Forty a year of this block, please. It joins a 25 kg measuring head to a moving carriage. One head stands on its carriage and the other hangs from it. A head must come off and go back without realignment.

Datum: centre of the carriage's top face.

Carriage side, z 0: four M8 threads at (±50, ±25); a 6 mm dowel at x -28 and a diamond pin at x 28, which also fits a 6 mm hole, standing 10 and 7.5 mm proud. The carriage with its wipers ends at x ±76. Four 16 mm nuts at (±45, ±55.7), sunk in its face, must stay reachable with a socket from above.

Head side, z 30: the head's base plate has M8 threads at (±102, ±60) and two 6 mm holes at (±102, 0). The head is closed when it is fitted, so its screws must go in from the carriage's side.

The closed head decides the length. Its M8 screws can only be driven from the carriage's side, so they must stand clear of the carriage, which ends at x ±76. At x ±102 their heads are free. The block is therefore 240 mm long, and 156 wide.

It is milled from 6061-T6, 30 mm thick. A pocket of 176 x 124 mm leaves a 15 mm floor for the four screws into the carriage, whose heads disappear in it. The rim stays at full height and carries the head.

Both joints are located. The floor has two reamed 6 mm holes for the carriage's pins. The rim holds a round 6 mm dowel at x -102 and a diamond pin with an 8 mm shank at x 102. The round pin fixes the place, and the diamond pin stops rotation without fighting small errors in hole distance.

Four 24 mm holes pass a socket to the carriage's nuts, so roller play can be set with the mount in place.

The part in CadQuery (millimetres):

```python
"""Head mount. Dowelled to the carriage and to the chassis, the head's base plate, so that a head goes back where it was. The carriage's top face, z 0 in the brief, lies at z 70 here."""

import math
import cadquery as cq

CLEARANCE = {3: 3.4, 4: 4.5, 5: 5.5, 6: 6.6, 8: 9}
DRILL_POINT = 118
SHAFT_Y = 35
CAR_W = 156
CAR_FACE = 70
ROLLER_A = 20.65
ROLLER_X = 45
ROLLER_Y = SHAFT_Y + ROLLER_A
STUD_POCKET = (24, 13)
DOWEL_D, DOWEL_L, DOWEL_X = 6, 20, 28
SHANK_D = 8
SHANK_L = 10
SHANK_SUNK = 0.5
MOUNT_L, MOUNT_H, MOUNT_POCKET, MOUNT_FLOOR = 240, 30, (176, 124, 10), 15
PLATE_T = 10
CHASSIS_Z = CAR_FACE + MOUNT_H
HEAD_SCREW_X, HEAD_SCREW_Y = 102, 60


def reamed(x, d, depth):
    """A blind reamed hole in the top face, with the drill's pilot and point below it."""
    r, pilot = d / 2, (d - 0.2) / 2
    drilled = depth + 1
    tip = drilled + pilot / math.tan(math.radians(DRILL_POINT / 2))
    return (
        cq.Workplane("XZ", origin=(x, 0, CHASSIS_Z))
        .polyline([(0, 0), (r, 0), (r, -depth), (pilot, -depth), (pilot, -drilled), (0, -tip)])
        .close()
        .revolve(360, (0, 0), (0, 1))
    )


def pin_seats(reach, depth):
    """For a round dowel at -X, that deep, and a diamond pin at +X."""
    return reamed(-reach, DOWEL_D, depth).union(reamed(reach, SHANK_D, SHANK_L + SHANK_SUNK))


def mount_pocket():
    length, width, radius = MOUNT_POCKET
    return (
        cq.Workplane("XY", origin=(0, 0, CAR_FACE + MOUNT_FLOOR))
        .rect(length, width)
        .extrude(MOUNT_H)
        .edges("|Z")
        .fillet(radius)
    )


mount = (
    cq.Workplane("XY", origin=(0, 0, CAR_FACE))
    .rect(MOUNT_L, CAR_W)
    .extrude(MOUNT_H)
    .edges("|Z")
    .fillet(6)
    .cut(mount_pocket())
)

mount = (
    mount.copyWorkplane(cq.Workplane("XY", origin=(0, 0, CHASSIS_Z)))
    .rarray(2 * 50, 2 * 25, 2, 2)
    .hole(CLEARANCE[8])
    .pushPoints([(-DOWEL_X, 0), (DOWEL_X, 0)])
    .hole(DOWEL_D)
    .rarray(2 * ROLLER_X, 2 * ROLLER_Y, 2, 2)
    .hole(STUD_POCKET[0])  # for a socket on the studs' nuts
    .rarray(2 * HEAD_SCREW_X, 2 * HEAD_SCREW_Y, 2, 2)
    .hole(CLEARANCE[8])
    .cut(pin_seats(HEAD_SCREW_X, DOWEL_L - PLATE_T + 2))
)

result = mount
```
